A crossbar carries the pressing force of a thermal cycler's lid from two side cams to a sheet-steel yoke, and moves 4 mm down and up with them. Measured from the middle of its length, it is pushed endways through 8.1 mm holes in the yoke's ears at ±61.25 mm, which push up with 137.5 N each; it then drops into 7.2 mm wide open-topped slots in the lid's inner walls, which span ±81.5 to ±83.5 mm and must also centre it sideways; and beyond them it carries two 695 ball bearings (5 x 13 x 4 mm), with inner faces at ±87.3 mm, which the cams load at ±89 mm. Covers leave room out to ±99 mm, the instrument is wiped with 70% ethanol, and the yearly need is 3,000.

The bar is a beam pushed up at two points and held down at its ends. Between the ears it sees 137.5 N x 27.75 mm / 50.3 mm³ = 76 MPa at 8 mm diameter, about a third of the yield strength of 303. That stainless grade cuts freely on a lathe and needs no plating against wiping and damp.

Nothing on the bar exceeds 8 mm, because it must go through the yoke's holes. The ends step down instead. Necks of 7 mm run in the slots with 0.2 mm of play, and their shoulders at ±81.3 mm leave 0.2 mm to each wall, which centres the bar.

Each neck ends at ±87.3 mm in a shoulder that touches only the bearing's inner ring, so the outer ring turns freely. The seat is 5 mm in diameter and 4 mm long. A groove 0.75 mm wide and 4 mm in diameter follows it for a retaining clip, outside the loaded length. The overall length is 188 mm.

CAD program (OpenSCAD, mm):

```openscad
// Pressure bar.

$fn = 96;

CAM_X = 87.5;
ROLLER_BORE = 5;
ROLLER_W = 4;
ROLLER_X = CAM_X - 0.2;
CARRIER_T = 2;
CARRIER_X = 83.5;
BAR_D = 8;
BAR_NECK = 7;
BAR_X = 94;
BAR_SHOULDER = CARRIER_X - CARRIER_T - 0.2;
GROOVE = 0.75;

// [radius, x] from a shoulder, over a clip's groove, to the end.
function journal(d, start, clip, x) =
    let (r = d / 2)
    [
        [r, start],
        [r, x],
        [clip / 2, x],
        [clip / 2, x + GROOVE],
        [r, x + GROOVE],
        [r, BAR_X - 0.4],
        [r - 0.4, BAR_X]
    ];

ROLLER_CLIP = [4, ROLLER_X + ROLLER_W];
ROLLER_END = concat(
    [[BAR_NECK / 2, ROLLER_X]],
    journal(ROLLER_BORE, ROLLER_X, ROLLER_CLIP[0], ROLLER_CLIP[1])
);
BAR_END = concat(
    [[BAR_D / 2, BAR_SHOULDER], [BAR_NECK / 2, BAR_SHOULDER]],
    ROLLER_END
);
profile = concat(
    [for (i = [len(BAR_END) - 1 : -1 : 0]) [BAR_END[i][0], -BAR_END[i][1]]],
    BAR_END
);

rotate_extrude()
    polygon(concat([[0, -BAR_X]], profile, [[0, BAR_X]]));
```
